The shears of a grape-picking robot turn on this pin. It must keep the two blades pressed together, with the same force each time they have been changed.

In order along the axis:
- a grip finger, 3 mm thick, 8 mm bore, that turns freely and can be taken off by itself;
- a disc spring, 16 × 8.2 mm, which gives its 380 N when pressed to 0.75 mm;
- the moving blade, 2.8 mm thick, 8 mm bore;
- the fixed blade, 2.8 mm thick, 6.03 mm bore, which must not turn on the pin.

Other needs:
- Cutting loads the pin with up to 0.5 kN across its axis.
- Grape juice, water and daily washing.
- Blades are changed by the grower with ordinary spanners.
- Ten a year.

If the nut set the spring, every blade change would alter the shears. So a shoulder sets it: the 7.96 mm journal ends 3.55 mm above the head, which is the pressed spring plus the moving blade (0.75 + 2.8). The nut clamps the fixed blade hard against that shoulder, and the spring always has its height.

- A 6 mm spigot centres the fixed blade, followed by an M6 thread for a lock nut.
- The head is 14 mm across and 4 mm thick. It backs the spring and has two flats, 12 mm apart, for a spanner. An ordinary one is thicker than the head, so the finger comes off first.
- Below the head the journal goes on for the finger. A groove for a standard 6 mm clip leaves it 0.3 mm of play.
- 0.5 kN on the 6 mm section is 18 MPa, so the blades' bores set the sizes, not strength.

Everything but the flats is round, so it is turned from bar; 303 stainless cuts easily and stands the washing.

CAD program (build123d, mm):

```python
"""Blade pivot."""

import math
from functools import cache
from build123d import *

Z = Vector(0, 0, 1)
CUT = Mode.SUBTRACT
HERE = Location()
BLADE_T = 2.8
BLADE_PIVOT = 8
PIVOT_SPIGOT = 6
DISC_SET = 0.75
FINGER_T = 3
PITCH = {2.5: 0.45, 3: 0.5, 4: 0.7, 5: 0.8, 6: 1, 8: 1.25}
CLIP = {6: 0.7, 8: 1}  # DIN 6799: groove, thickness


def spot(place, x=0, y=0, z=0):
    return (place * Pos(x, y, z)).position


def way(place, direction=Z):
    return spot(place, *direction) - place.position


def outline(points, discs=(), plane=Plane.XY):
    """A sketch through corners (x, y) or (x, y, radius), with discs (x, y, radius) added."""
    with BuildSketch(plane) as sketch:
        area = sum(a[0] * b[1] - a[1] * b[0] for a, b in zip(points, [*points[1:], points[0]]))
        Polygon(*[p[:2] for p in (points if area > 0 else points[::-1])], align=None)
        for x, y, r in discs:
            with Locations((x, y)):
                Circle(r)
        for x, y, r in (p for p in points if len(p) > 2):
            fillet(sketch.vertices().sort_by_distance((x, y, 0))[0], r)
    return sketch.sketch


def oblong(x0, x1, y0, y1, r=0):
    return [(x, y, r) if r else (x, y) for x, y in ((x0, y0), (x1, y0), (x1, y1), (x0, y1))]


def slab(points, z0, z1, mode=Mode.ADD, discs=(), on=HERE):
    """An outline in x and y, extruded along z."""
    extrude(on * outline(points, discs, Plane.XY.offset(z0)), amount=z1 - z0, dir=way(on), mode=mode)


def block(x0, x1, y0, y1, z0, z1, mode=Mode.ADD, r=0, on=HERE):
    slab(oblong(x0, x1, y0, y1, r), z0, z1, mode, on=on)


def turned(points, mode=Mode.ADD, on=HERE):
    """An outline (radius, z), revolved about z."""
    revolve(on * outline(points, plane=Plane.XZ), Axis(on.position, way(on)), mode=mode)


def relief(m):
    return max(2 * PITCH[m], 2)


def stud(m, root, tip):
    """The outline of a threaded end from its shoulder to its tip: relief, thread and lead-in."""
    s, pitch = math.copysign(1, tip - root), PITCH[m]
    core, start = m / 2 - 0.75 * pitch, root + s * relief(m)
    return [(core, root), (core, start), (m / 2, start), (m / 2, tip - s * 0.7 * pitch), (m / 2 - 0.7 * pitch, tip), (0, tip)]


PIVOT_GRIP, PIVOT_STUD, PIVOT_HEAD, PIVOT_FLATS = DISC_SET + BLADE_T + 1.5, 11, 4, 12
FINGER_CLIP = -PIVOT_HEAD - FINGER_T - 0.3
PIVOT_GROOVE, PIVOT_END = (FINGER_CLIP - CLIP[6] - 0.05, FINGER_CLIP), FINGER_CLIP - 2.2


@cache
def make_blade_pivot():
    """Its nut clamps the fixed blade to its shoulder; the spring on top of its head presses the blades together. The finger turns below the head."""
    r, s, shoulder = BLADE_PIVOT / 2 - 0.02, PIVOT_SPIGOT / 2, DISC_SET + BLADE_T
    with BuildPart() as p:
        turned([(0, PIVOT_END), (r - 0.4, PIVOT_END), (r, PIVOT_END + 0.4), (r, PIVOT_GROOVE[0]), (3, PIVOT_GROOVE[0]), (3, FINGER_CLIP), (r, FINGER_CLIP), (r, -PIVOT_HEAD),
                (6.5, -PIVOT_HEAD), (7, 0.5 - PIVOT_HEAD), (7, 0), (r, 0), (r, shoulder), (s, shoulder), (s, PIVOT_GRIP), *stud(6, PIVOT_GRIP, PIVOT_GRIP + PIVOT_STUD)])
        for hand in (1, -1):
            block(hand * PIVOT_FLATS / 2, hand * 8, -8, 8, -PIVOT_HEAD, 0, CUT)  # for a spanner
    return p.part


result = make_blade_pivot()
```
